Design the standing axle for a pair of track rollers on an orchard sprayer. From its middle, a fixed sleeve of 15.2 mm bore reaches 56 mm to each side; outside it, up to 88 mm, follow the roller's two 6002 bearings (bore 15, width 9) with a 14 mm spacer between them. The axle must hold both stacks against the sleeve, yet draw out sideways so that the inner roller can be changed beside the hull. Each roller brings up to 325 N at 72 mm from the middle. It works in mud and spray; 200 a year.

To draw out sideways, the axle can have no collar or step, so it is one plain diameter. Bar in C45 comes ground to 15 h6, the right fit for inner rings that stand still, and only its ends need the lathe.

It is 175 mm long. Each end thus lies 0.5 mm inside the bearing stack, and a washer there presses on the inner ring and not on the axle. An M8 thread in each end, 18 mm deep in a 22 mm drilled hole, takes the screw. The 0.5 mm chamfers lead it through the bearings.

The load acts 16 mm outside the sleeve: 325 × 16 / 331 mm³ = 16 MPa. The bearing's bore sets the diameter, not the strength. The steel is blackened, since paint would spoil the fit.

The part in build123d (millimetres):

```python
"""Roller axle."""

from build123d import *

SIDES = (1, -1)  # the axle's two ends, along Z
bearing_6002 = (15, 32, 9)
roller_shoulder = 56
roller_spacer = 14
roller_thread = (18, 22)
roller_end = roller_shoulder + 2 * bearing_6002[2] + roller_spacer
CUT = Mode.SUBTRACT


def outline(points, plane=Plane.XY):
    """A closed sketch through corners (a, b), or (a, b, radius) where they are rounded."""
    with BuildSketch(plane) as sketch:
        Polygon(*[p[:2] for p in points], align=None)
        for corner in points:
            if len(corner) == 3:
                fillet(sketch.vertices().sort_by_distance((*corner[:2], 0))[0], corner[2])
    return sketch.sketch


def spin(profile, mode=Mode.ADD):
    """Revolves corners (radius, z) about Z."""
    revolve(outline(profile, Plane.XZ), Axis.Z, mode=mode)


def mirrored(half):
    """The profile of a solid shaft that is alike at both ends, from the corners of one end."""
    return [(0, half[0][1]), *half, *[(r, -z) for r, z in half[::-1]], (0, -half[0][1])]


roller_axle_profile = [(bearing_6002[0] / 2 - 0.5, roller_end - 0.5), (bearing_6002[0] / 2, roller_end - 1)]


def end_hole(z, way, depth, drilled, d=8, drill=6.8):
    """A blind tapped hole along Z, with the tap drill's longer bore and point."""
    spin([(0, z), (d / 2, z), (d / 2, z + way * depth), (drill / 2, z + way * depth), (drill / 2, z + way * drilled), (0, z + way * (drilled + 0.3 * drill))], CUT)


with BuildPart() as axle:
    spin(mirrored(roller_axle_profile))
    for way in SIDES:
        end_hole(way * roller_axle_profile[0][1], -way, *roller_thread)

result = axle.part
```
